- Closes the gap between a robot's gear housing and its rotating tool flange, and holds the lip seal that keeps dirt out and grease in.
- Datum: floor of the housing's recess, measured downward along the flange axis.
- Housing: recess 131 mm across and 4 deep, with six M4 threads on a 119 mm circle. A 1 mm gasket lies on its floor.
- Gear inside: its flange is 107 mm across, down to 1 mm; screw heads reach a radius of 52.3 mm, down to 6 mm; below them the body is 84 mm across, down to 17 mm.
- Flange: 80 mm hub for an 80 × 100 × 10 seal; its 133 mm disc starts at 30 mm.
- A 5 mm pin through the disc, at radius 60.5 and midway between two of the M4 threads, must find the ring in the zero position.
- No load but the seal's drag. 300 a year.

Only the seal loads this ring, so what counts is roundness and a clean fit round the gear. Turning from 6061 tube gives both, with little metal to remove from the middle.

The ring is 28 mm long: it starts below the gasket and stops 1 mm short of the turning disc. Outside it measures 130.8 mm, which leaves play in the recess.

The bore changes with what lies inside. At the top it is 108 mm, which clears the gear's flange by 0.5 mm and its screw heads by 1.7 mm. A shoulder narrows it to 92 mm, still 4 mm clear of the gear's body, and gives the seal a stop. Below that is the 100 mm seat, 10 mm deep, with a lead-in.

Six through holes with sunk heads keep the screws out of the disc's way. One 5 mm reamed hole, 10 deep, takes the zeroing pin.

The part in CadQuery (millimetres):

```python
"""Seal ring. z rises along the flange axis; the floor of the housing's recess lies at z = -65."""

import cadquery as cq

LEAD = 0.5  # lead-in chamfer
CLEAR = {3: 3.4, 4: 4.5, 5: 5.5, 6: 6.6, 8: 9, 10: 11, 12: 13.5}
COUNTERBORE = {4: 8, 8: 14, 10: 17.5}
GASKET_T = 1
WRIST_Z = -69
RING_D, RING_PILOT, RING_END, RING_PCD, RING_SCREWS, RING_BORE, RING_SEAL = 131, 4, -94, 119, 6, 108, (80, 100, 10)
RING_PLAY = 0.2  # its recess is milled, not bored
FLANGE_MARK_R, FLANGE_MARK_D = 60.5, 5  # a pin through the flange finds the seal ring in the zero position

RING_TOP, RING_SEAT = WRIST_Z + RING_PILOT - GASKET_T, RING_END + RING_SEAL[2]

outer_r = (RING_D - RING_PLAY) / 2
seal_r = RING_SEAL[1] / 2

# half section (radius, z): the outside upwards, then the bore downwards
section = [
    (outer_r - LEAD, RING_END),
    (outer_r, RING_END + LEAD),
    (outer_r, RING_TOP - LEAD),
    (outer_r - LEAD, RING_TOP),
    (RING_BORE / 2, RING_TOP),
    (RING_BORE / 2, RING_SEAT + 4),
    (seal_r - 4, RING_SEAT + 4),
    (seal_r - 4, RING_SEAT),
    (seal_r, RING_SEAT),
    (seal_r, RING_END + LEAD),
    (seal_r + LEAD, RING_END),
]
ring = cq.Workplane("XZ").polyline(section).close().revolve(360, (0, 0, 0), (0, 1, 0))

# screw holes, counterbored from below
ring = (
    ring.faces("<Z")
    .workplane(origin=(0, 0, RING_END))
    .polarArray(RING_PCD / 2, 0, 360, RING_SCREWS)
    .cboreHole(CLEAR[4], COUNTERBORE[4], 5)
)

# blind hole for the marking pin
pin = (
    cq.Workplane("XY", origin=(0, FLANGE_MARK_R, RING_END))
    .circle(FLANGE_MARK_D / 2)
    .extrude(10)
)

result = ring.cut(pin)
```
